- Fills the gap between a forklift's welded frame and its drive axle, one at each side.
- The frame's cheek is a flat plate with a slot for the axle, open to the front. The axle's flange, 220 mm in diameter, is bolted against the cheek's outer face.
- Nominal gap: 1 mm. It differs from truck to truck, because the cheeks move in welding.
- Datum: the axle's centre. The tube beside the flange is 110 mm thick, and there are larger diameters at both ends of it.
- Six M16 bolts on a 190 mm circle, at 22.5°, 67.5° and 112.5° above and below the line to the rear.
- The joint carries up to 35 kN across the axle and 2,800 N m of brake torque.
- 120 a year, in the thicknesses that turn up.

No closed ring can get past the flange or the larger diameters, so the shim is a horseshoe. Its slot is 114 mm wide, which clears the tube by 2 mm at each side, and it slips on sideways.

I laser-cut it from DC01 sheet, 1 mm as drawn. Sheet comes in graded thicknesses, so the fitter measures the gap and picks one, and the outline never changes.

Outside it follows the 220 mm flange, so the bolts clamp on full faces. Six 17.5 mm holes match the bolts. The legs end 55 mm ahead of the axle's centre, 10 mm beyond the edge of the last holes.

The shim carries its load by friction only. With about 80 kN in each bolt the joint holds 6 × 80 × 0.15 = 72 kN. The brake torque asks 2,800 / 0.095 = 29 kN and the axle load 35 kN.

The part in build123d (millimetres):

```python
"""Axle shim, drawn in its place on the truck's right side. x runs to the rear, y to the right and z up, from the floor under the middle of the axle; the axle's centre line is at x = 0, z = 295."""

import math
from build123d import *

FRONT_R = 295
CHEEK_Y = (315, 340)
AXLE_PCD = 190
AXLE_FLANGE_D = 220
FOOT_FLANGE_Y = (341, 362)


def cos(angle):
    return math.cos(math.radians(angle))


def sin(angle):
    return math.sin(math.radians(angle))


def tan(angle):
    return sin(angle) / cos(angle)


def polar(radius, angle, centre=(0, 0)):
    return centre[0] + radius * cos(angle), centre[1] + radius * sin(angle)


def circle(diameter, count, start=0.0, centre=(0, 0)):
    return [polar(diameter / 2, start + 360 * k / count, centre) for k in range(count)]


def around(size, middle=0.0):
    return middle - size / 2, middle + size / 2


AXLE_HOLES = circle(AXLE_PCD, 8, 22.5)
FOOT_HOLES = [(x, z + FRONT_R) for x, z in AXLE_HOLES if x > -AXLE_PCD / 4]
ADD = Mode.ADD
CUT = Mode.SUBTRACT
WAYS = {"x": (1, 0, 0), "y": (0, 1, 0), "z": (0, 0, 1)}


def point(axis, level, centre):
    u, v = centre[:2]
    return Vector({"x": (level, u, v), "y": (u, level, v), "z": (u, v, level)}[axis])


def outline(corners, axis="z", level=0.0):
    """A face through corners; a third number rounds that corner."""
    spots, runs = [point(axis, level, c) for c in corners], []
    for k, (corner, here) in enumerate(zip(corners, spots)):
        if len(corner) == 2:
            runs.append([here])
            continue
        back, on = (spots[k - 1] - here).normalized(), (spots[(k + 1) % len(spots)] - here).normalized()
        half, radius = back.get_angle(on) / 2, corner[2]
        runs.append([here + back * (radius / tan(half)), here + (back + on).normalized() * (radius / sin(half) - radius), here + on * (radius / tan(half))])
    edges = []
    for run, following in zip(runs, runs[1:] + runs[:1]):
        if len(run) == 3:
            edges.append(Edge.make_three_point_arc(*run))
        if (run[-1] - following[0]).length > 1e-6:
            edges.append(Edge.make_line(run[-1], following[0]))
    return Face(Wire(edges))


def oblong(us, vs, radius=0):
    return [(u, v, radius) if radius else (u, v) for u, v in ((us[0], vs[0]), (us[1], vs[0]), (us[1], vs[1]), (us[0], vs[1]))]


def slab(axis, span, corners, mode=ADD):
    extrude(outline(corners, axis, span[0]), span[1] - span[0], dir=WAYS[axis], mode=mode)


def block(xs, ys, zs, radius=0, mode=ADD):
    slab("z", zs, oblong(xs, ys, radius), mode)


def rounds(axis, span, diameter, centres=((0, 0),), mode=ADD):
    low, high = sorted(span)
    add([Solid.make_cylinder(diameter / 2, high - low, Plane(point(axis, low, c), z_dir=WAYS[axis])) for c in centres], mode=mode)


def holes(axis, span, diameter, centres=((0, 0),)):
    rounds(axis, span, diameter, centres, CUT)


span = (CHEEK_Y[1], FOOT_FLANGE_Y[0])  # its thickness is chosen to suit the welded cheeks
with BuildPart() as shim:
    rounds("y", span, AXLE_FLANGE_D, [(0, FRONT_R)])
    slab("y", span, oblong((-200, 57), around(114, FRONT_R), 57), CUT)
    block((-200, -55), span, around(AXLE_FLANGE_D, FRONT_R), mode=CUT)
    holes("y", span, 17.5, FOOT_HOLES)

result = shim.part
```
